On a gantry carriage, a welded bracket steps up past the beam to hold a cable chain and a junction box. This is its upright.

- Datum: the axis of the lower leg, a 38.1 mm square tube with 4.76 mm wall, which leaves the upright's foot to the right.
- An arm of the same tube leaves the top to the left, its axis 230 mm above the datum.
- A stub of the same tube is welded to the upright's front face, 122 mm above the datum.
- The chain pulls on the stub with 100 N in any direction, 96 mm from the upright's axis.
- Both corners must be closed against coolant.
- Yearly need: 40.

To close both corners without caps, I mitre them at 45 degrees, which asks for the same section as leg and arm: 38.1 mm square tube, 4.76 mm wall, S235.

Leg and arm leave on opposite sides, so the two cuts are parallel and the piece is a parallelogram. Its axis measures 229.85 mm, and so do both sawn-through sides. The saw head stays at one angle and the bar just moves on, without being turned over.

The pull bends the foot most when it slopes in the plane of upright and stub: 100 x √(0.122² + 0.096²) = 15.5 Nm. A level pull to the left or right twists the upright with 100 x 0.096 = 10 Nm. With a section modulus of about 5,700 mm3 the 15.5 Nm give a bending stress of about 2.7 MPa. A pull that also slants to the left or right bends the foot both ways at once, and the two stresses add in the tube's corners: they reach at most what 100 x √(0.155² + 0.122²) = 19.7 Nm would give one way, 3.5 MPa. The wall is therefore far stronger than needed; it is there to match leg and arm at the mitres.

The stub is as wide as the upright, whose front face is flat over only 38.1 - 2 x 7 = 24.1 mm. The stub's two side walls therefore stand over the rounded corners, and the grooves there must be filled with weld.

The part in OpenSCAD (millimetres):

```openscad
// Bracket post, lying along x: the origin is its foot, on the lower leg's axis; +x is up and +y is left.

$fn = 96;

HEAVY = 19.05;
TIMBER_T = 38;
TIMBER_W = 89;
DECK = TIMBER_W + TIMBER_T;
BEAM = 203.2;
END_PLATE_L = 600;
HALF = BEAM / 2;
BEAM_Z = DECK + END_PLATE_L / 2;
BOTTOM = BEAM_Z - HALF;
RAIL_25_HEIGHT = 36;  // HGR25 rail, HGW25 block
SEAT_T = 11.4;
RAIL_Z = BOTTOM - SEAT_T;
POCKET = 2;
CARRIAGE_TOP = RAIL_Z - RAIL_25_HEIGHT + POCKET;
TUBE = 38.1;
TUBE_WALL = 4.76;
TUBE_R = 7;
POST_TOP = 567;
LOWER_Z = CARRIAGE_TOP + HEAVY + TUBE / 2;
UPPER_Z = POST_TOP - TUBE / 2;

module rounded(w, h, r) {
    offset(r = r)
        square([w - 2 * r, h - 2 * r], center = true);
}

// Along x; start and end are the mitres in degrees, through the axis.
module square_tube(length, start = 0, end = 0) {
    a = TUBE * tan(start);
    b = TUBE * tan(end);
    intersection() {
        translate([-TUBE, 0, 0])
            rotate([90, 0, 90])
                linear_extrude(length + 2 * TUBE)
                    difference() {
                        rounded(TUBE, TUBE, TUBE_R);
                        rounded(TUBE - 2 * TUBE_WALL, TUBE - 2 * TUBE_WALL, TUBE_R - TUBE_WALL);
                    }
        linear_extrude(2 * TUBE, center = true)
            polygon([[-a, -TUBE], [length - b, -TUBE], [length + b, TUBE], [a, TUBE]]);
    }
}

BRACKET_POST = [UPPER_Z - LOWER_Z, -45, -45];

square_tube(BRACKET_POST[0], BRACKET_POST[1], BRACKET_POST[2]);
```
